Soft feet are wanted for the ends of a cargo drone's two landing runners, 4,000 a year, to cushion the touch-down, stop sliding and keep mud out of the tubes. Measured from the tube's end, the runner is a plain 18 mm aluminium tube with a 1.5 mm wall, and 126 mm along it begins a fitting 23.6 mm in diameter, on the same axis, that must not touch flat ground. The runner has two such fittings, each 34 mm long, with their middles 132 mm apart, and can tilt slightly in them. Each foot carries 43 N at rest and up to 340 N when the aircraft lands on it, outdoors in sun and rain, and has to stay on without tools or glue.

EPDM stands sun and rain, and moulding forms the closed end, bore and outside in one shot.

The bore is 17.5 mm for an 18 mm tube. The rubber stretches by 3% and grips along 32 mm, so no glue is needed and a worn foot pulls off by hand.

Its outside is 36 mm. That puts about 9 mm of rubber under the tube, and holds the 23.6 mm fitting 6.2 mm clear of flat ground before any load comes on. The end wall is 4 mm, so that a blow on the tip doesn't cut through against the tube's edge.

The 340 N of a landing take up most of that. As the tube can tilt in its fittings, it bends between them as well as beyond them. From the middle of a fitting it is 132 mm to the middle of the foot, and as far to the other fitting, so with both feet loaded each rises by up to 5 × 340 × 132³ / (6 × 69,000 × 2,670) = 3.5 mm. The rubber gives by roughly another 1.8 mm, which makes 5.3 mm and leaves the fitting about 0.9 mm off the ground. An outside of 26 mm would give only 1.2 mm of clearance, against 3.5 mm of bending and roughly 0.8 mm of squeeze in its thinner rubber: about 3.1 mm short, so the fitting would strike the ground.

The last 10 mm taper to a lip 1.6 mm thick at the mouth, which leaves little to catch on grass. Two shallow grooves run round the outside. The mould parts along the foot, and a core forms the bore.

The model, in build123d:

```python
"""Skid cap. z = 0 is the outside of the closed end, and z runs to the mouth; the tube's end sits at z = 4."""

from build123d import *

LEG_D = 18
CAP_D, CAP_L, CAP_END = 36, 36, 4  # the outside keeps the runner's fittings off flat ground in a landing


def ring(points, plane=Plane.XY):
    return Wire.make_polygon([plane.from_local_coords(p) for p in points])


def turned(profile, mode=Mode.ADD):
    """A profile of (radius, z) revolved about z."""
    revolve(Face(ring(profile, Plane.XZ)), Axis.Z, mode=mode)


r, bore = CAP_D / 2, LEG_D / 2 - 0.25
groove = lambda z: [(r, z - 1), (r - 0.7, z), (r, z + 1)]
with BuildPart() as cap:
    turned([(0, 0), (r - 2.5, 0), (r - 0.6, 1), (r, 3), *groove(8), *groove(14), (r, CAP_L - 10), (bore + 1.6, CAP_L), (bore, CAP_L), (bore, CAP_END), (0, CAP_END)])

result = cap.part
```
